- Brings the motor's torque into a planetary grinding head: 118 N m steady, 177 N m at peak, up to 2800 rpm in both directions.
- All heights are from its lower end.
- It drives four idlers at once: 47 teeth, module 2.5, 20 degrees, 103.75 mm from the axis, with teeth from 23 to 59 mm.
- Bearings: a 6206 (bore 30) at 0 to 16 mm and a 6010 (bore 50) at 86 to 102 mm.
- From 102 to 152 mm it passes through a 72 mm bore.
- A coupling hub with a 42 mm bore, 45 mm long, is pressed on from 156 mm up, with a DIN 6885 key 12 × 8 × 40.
- Oil splash round the teeth; 150 a year.

The centre distance fixes the sun: 2 × 103.75 / 2.5 − 47 = 36 teeth. I cut them into the shaft itself, so there is no second key and the teeth run true to the bearing seats. It is turned from 16MnCr5, hobbed and case-hardened, and the seats are then ground between centres.

Each mesh carries 177 / 4 / 0.045 = 983 N over 36 mm of width. The four pushes balance, so the bearings mainly steady the shaft.

From the 95 mm teeth the diameters step down both ways, and each bearing is pressed on from its own end: to a 37 mm shoulder below and a 57 mm one above. A 48 mm shoulder stops the coupling. The key presses with 8.4 kN over 3 × 28 mm, or 100 MPa. One tooth stands on the keyway's line, which shows where the teeth lie once the gears are closed in.

The model, in build123d:

```python
"""Sun shaft."""

import math
from build123d import *

UP = (0, 0, 1)
RIGHT = (1, 0, 0)
ON_SHAFT = 0.01
B6206 = (30, 62, 16)
B6010 = (50, 80, 16)
KEYS = {25: (8, 7, 4, 3.3), 35: (10, 8, 5, 3.3), 42: (12, 8, 5, 3.3)}  # DIN 6885 by shaft: width, height, depth in shaft and in hub
MODULE, BACKLASH = 2.5, 0.15
SUN_TEETH = 36
GEAR_W = 30
IDLER_W = 36
GEAR_BORE = 42
DRUM_Z = 114
DRUM_H = 84
DRUM_BOSS = 30
LID_H = 24
BOSS_Z = DRUM_Z + DRUM_BOSS
LID_Z = DRUM_Z + DRUM_H
LID_TOP = LID_Z + LID_H
GEAR_Z = BOSS_Z + 10
IDLER_Z = GEAR_Z - (IDLER_W - GEAR_W) / 2
COUPLING_Z = 284
COUPLING_HUB = 45
COUPLING_GAP = 24
SUN_Z, SUN_TOP = BOSS_Z - B6206[2], COUPLING_Z + COUPLING_HUB
MOTOR_SHAFT_Z = SUN_TOP + COUPLING_GAP
SUN_KEY, MOTOR_KEY = ((GEAR_BORE, 40, z + COUPLING_HUB / 2) for z in (COUPLING_Z, MOTOR_SHAFT_Z))
HOLDER_DEPTH = 8
HOLDER_Z = LID_TOP - HOLDER_DEPTH


def polar(r, angle, about=(0, 0)):
    return (about[0] + r * math.cos(math.radians(angle)), about[1] + r * math.sin(math.radians(angle)))


def stepped(start, outside, inside=(), lead=0.5):
    """Half the section of a turned piece, from (diameter, up to z) steps, with a lead-in at each outer corner."""
    def wall(steps):
        return [p for (d, z), low in zip(steps, (start, *(z for _, z in steps))) for p in (Vector(d / 2, low), Vector(d / 2, z))]
    corners, points = wall(outside) + wall(inside or [(0, outside[-1][1])])[::-1], []
    for a, b, c in zip(corners[-1:] + corners, corners, corners[1:] + corners[:1]):
        size = min(lead, 0.4 * (b - a).length, 0.4 * (c - b).length)
        sharp = b.X == 0 or (b - a).cross(c - b).Z <= 0 or size < 0.2
        points += [b] if sharp else [b + (a - b).normalized() * size, b + (c - b).normalized() * size]
    return [(p.X, p.Y) for p in points]


def flank(teeth, root, tip, backlash):
    """Radius and half a tooth's angle at root, middle and tip of a 20 degree involute."""
    pitch = MODULE * teeth / 2
    involute = lambda r: math.tan(a := math.acos(min(1, pitch * math.cos(math.radians(20)) / r))) - a
    return [(r, math.degrees((math.pi * MODULE / 2 - backlash) / 2 / pitch + involute(pitch) - involute(r))) for r in (pitch - root * MODULE, pitch, pitch + tip * MODULE)]


def toothed(teeth, root=1.25, tip=1, backlash=BACKLASH, phase=0):
    """The face of a spur gear with a tooth on its x axis."""
    side, edges = flank(teeth, root, tip, backlash), []
    for k in range(teeth):
        angle = phase + 360 * k / teeth
        rise, fall = [polar(r, angle - half) for r, half in side], [polar(r, angle + half) for r, half in side[::-1]]
        edges += [Edge.make_three_point_arc(*rise), Edge.make_line(rise[2], fall[0]), Edge.make_three_point_arc(*fall), Edge.make_line(fall[2], polar(side[0][0], angle + 360 / teeth - side[0][1]))]
    return Face(Wire(edges))


def key_seat(d, z):
    """The floor of a keyway in a shaft along z."""
    return Plane((d / 2 - KEYS[d][2], 0, z), x_dir=UP, z_dir=RIGHT)


def shaft_keyway(d, length, z):
    with BuildSketch(key_seat(d, z)) as slot:
        SlotOverall(length, KEYS[d][0])
    return slot.sketch


cut = True

steps = [(B6206[0] + ON_SHAFT, BOSS_Z), (37, IDLER_Z), (MODULE * (SUN_TEETH + 2), IDLER_Z + IDLER_W), (57, HOLDER_Z), (B6010[0] + ON_SHAFT, HOLDER_Z + B6010[2] + 2), (48, COUPLING_Z), (GEAR_BORE + ON_SHAFT, SUN_TOP)]
with BuildPart() as sun:
    with BuildSketch(Plane.XZ):
        Polygon(*stepped(0, [(d, z - SUN_Z) for d, z in steps]), align=None)
    revolve(axis=Axis.Z)
    if cut:
        extrude(Pos(0, 0, IDLER_Z - SUN_Z) * (Face(Wire.make_circle(MODULE * SUN_TEETH)) - toothed(SUN_TEETH, tip=1.05)), IDLER_W, mode=Mode.SUBTRACT)
        extrude(shaft_keyway(*SUN_KEY[:2], SUN_KEY[2] - SUN_Z), 8, mode=Mode.SUBTRACT)

result = sun.part
```
